- Job: carry a hand's turn from an isolator's outside knob to the cam inside, through a sealed wall.
- Datum: inner face of the housing wall; z runs inward along the axis, mm.
- Knob: socket 5.5 square, corners R0.5, from z -30 to -14. An M3 set screw points at the axis at z -27.
- Bearing: reamed 8 bore from z -13.5, opening at z 2.6 into a recess of 11 diameter.
- Cam: 5.5 square hole from z 3.6 to 21.4, to sit without play.
- The shaft goes in from the inside and must not pull out with the knob.
- Load: 5 N m when a contact has welded; 90° of turn.
- Outer end in rain and salt air; no water may pass the bore.
- Number: two per inverter, 40,000 a year.

The seal sets the strength here, because its groove is the thinnest section that carries the full torque. For an O-ring of 5 x 1.5 the groove floor is 5.5. At 5 N m the shear is 16 x 5,000 / (π x 5.5³) = 153 MPa, equal to about 265 MPa in tension. The knob's square, 5.4, comes to much the same. Annealed 304 yields near 215, so I take 17-4PH, which also stands salt air.

The blank is cold formed from wire with its collar and squares, then the two grooves are turned.

The shaft is 7.9 in diameter where it runs in the 8 bore. The outer square is 5.4, a slip fit, with its corners trimmed to 7.2 to clear the socket's radii. A groove 3.2 wide takes the set screw's tip and holds the knob on. The inner square is 5.54, a light press in the cam, so there is no rattle. A collar 10 across and 1 thick lies in the recess and stops the shaft from pulling out.

The part in CadQuery (millimetres):

```python
"""Switch shaft."""

import cadquery as cq

KNOB_Z = -14
KNOB_SOCKET = 16
KNOB_SCREW_Z = -13
KNOB_GROOVE = (4.2, 3.2)
MECHANISM_H = 25
SHAFT_D, SHAFT_PLAY, SQUARE, SHAFT_SEAL_Z, SHAFT_GROOVE = 8, 0.1, 5.5, -6, (5.5, 2)
SLIP_SQUARE, PRESS_SQUARE, SHAFT_END_D, SHAFT_COLLAR = SQUARE - SHAFT_PLAY, SQUARE + 0.04, 7.2, (10, 1)
SHAFT_GROOVES = {"set screw": (KNOB_Z + KNOB_SCREW_Z, KNOB_GROOVE), "O-ring": (SHAFT_SEAL_Z, SHAFT_GROOVE)}
CAM_Z = 3.6
DISC_T = 3.2
END_PLAY = 0.2
WHEEL_Z = MECHANISM_H - END_PLAY - DISC_T
CAM_H = WHEEL_Z - END_PLAY - CAM_Z


def level(z):
    return cq.Workplane("XY", origin=(0, 0, z))


shaft = (
    level(KNOB_Z)
    .rect(SLIP_SQUARE, SLIP_SQUARE)
    .extrude(-KNOB_SOCKET)
    .intersect(level(KNOB_Z).circle(SHAFT_END_D / 2).extrude(-KNOB_SOCKET))
    .union(level(KNOB_Z).circle((SHAFT_D - SHAFT_PLAY) / 2).extrude(CAM_Z - KNOB_Z))
    .union(level(CAM_Z).rect(PRESS_SQUARE, PRESS_SQUARE).extrude(CAM_H - 1))
    .union(level(CAM_Z).circle(SHAFT_COLLAR[0] / 2).extrude(-SHAFT_COLLAR[1]))
)
for z, (floor, width) in SHAFT_GROOVES.values():
    shaft = shaft.cut(level(z).circle(SHAFT_D / 2).circle(floor / 2).extrude(width / 2, both=True))

result = shaft
```
